In each of the two gearboxes of a snow vehicle, a steel pinion on the motor (module 1, 14 teeth, 20 degrees, no profile shift) drives this wheel at 5 to 1, on centres 42 mm apart.

The wheel sits on a steel shaft, on a hexagon of 11.95 mm across the flats whose corners are turned to 13.7 mm. The seat is 8 mm long, between a collar of 15 mm diameter and a retaining clip of 18.5 mm. The chamber round it has a diameter of 74 mm.

It runs in grease at 1,300 rpm, and should be quiet. The torque on it is 2.25 N m in lasting use and 4.25 N m when a track is blocked. From -20 to 40 °C. Need: 500 a year.

Five to one on a 14-tooth pinion means 70 teeth: a tip diameter of 72 mm, which leaves 1 mm to the chamber. Acetal runs quietly on steel and is strong enough. The blocked torque puts 121 N on the teeth, and 121 / (8 x 1 x 0.43) = 35 MPa at their roots, against a yield of about 65.

The wheel is moulded. All the teeth lie in one half of the tool, which parts at an end face, so no parting line crosses them. They are short enough, at 8 mm, to leave the mould without draft.

A solid disc would sink and pull the teeth out of round. So it is cored from both sides to a 3 mm web with six ribs, and a rim of about 2.75 mm stays under the teeth.

The hub is 19 mm across, which gives the clip a full face to bear on. The hexagonal bore is 12 mm across the flats, 0.05 mm over the shaft's.

CAD program (CadQuery, mm):

```python
"""First gear."""

import math
import cadquery as cq

DRAFT = 1
FIRST = (1, 14, 70)
BACKLASH = 0.2
FIRST_GEAR_W = 8
WEB, RIB, HUB_WALL = 3, 2.2, 3.5
GEAR_HEX = (12, 13.7)


def tan(degrees):
    return math.tan(math.radians(degrees))


def gear_outline(plane, module, teeth, shift):
    """Involute teeth of 20 degrees, the first on +x."""
    pitch_r = module * teeth / 2
    base_r, root_r, tip_r = pitch_r * math.cos(math.radians(20)), pitch_r + module * (shift - 1.25), pitch_r + module * (shift + 1)
    flank_r = 0.55 * root_r + 0.45 * tip_r

    def point(radius, tooth, side):
        pressure = math.acos(base_r / radius)
        half = (math.pi / 2 + 2 * shift * tan(20) - BACKLASH / module / 2) / teeth + tan(20) - math.radians(20) - math.tan(pressure) + pressure
        angle = tooth * math.tau / teeth + side * half
        return (radius * math.cos(angle), radius * math.sin(angle))

    outline = plane.moveTo(*point(root_r, 0, -1))
    for k in range(teeth):
        outline = (
            outline
            .threePointArc(point(flank_r, k, -1), point(tip_r, k, -1))
            .threePointArc(point(tip_r, k, 0), point(tip_r, k, 1))
            .threePointArc(point(flank_r, k, 1), point(root_r, k, 1))
            .threePointArc(point(root_r, k + 0.5, 0), point(root_r, k + 1, -1))
        )
    return outline.close()


def cored(wheel, hub_r, rim_r, ribs, depth):
    """Cores a moulded wheel out from both sides to a ribbed web."""
    rooms = (
        cq.Sketch()
        .circle(rim_r)
        .circle(hub_r, mode="s")
        .parray(rim_r, 0, 360, ribs)
        .rect(2 * rim_r, RIB, mode="s")
        .reset()
        .vertices()
        .fillet(1)
        .reset()
    )
    for face in ("XY", "YX"):
        wheel = wheel.cut(
            cq.Workplane(face)
            .workplane(offset=WEB / 2)
            .placeSketch(rooms)
            .extrude(depth, taper=-DRAFT)
        )
    return wheel


module, _, teeth = FIRST
gear = gear_outline(
    cq.Workplane("XY").workplane(offset=-FIRST_GEAR_W / 2), module, teeth, 0
).extrude(FIRST_GEAR_W)
gear = cored(gear, GEAR_HEX[0] / 2 + HUB_WALL, module * teeth / 2 - 4, 6, FIRST_GEAR_W / 2)
gear = gear.cut(
    cq.Workplane("XY")
    .polygon(6, GEAR_HEX[0] / math.cos(math.radians(30)))
    .extrude(FIRST_GEAR_W, both=True)
)

result = gear
```
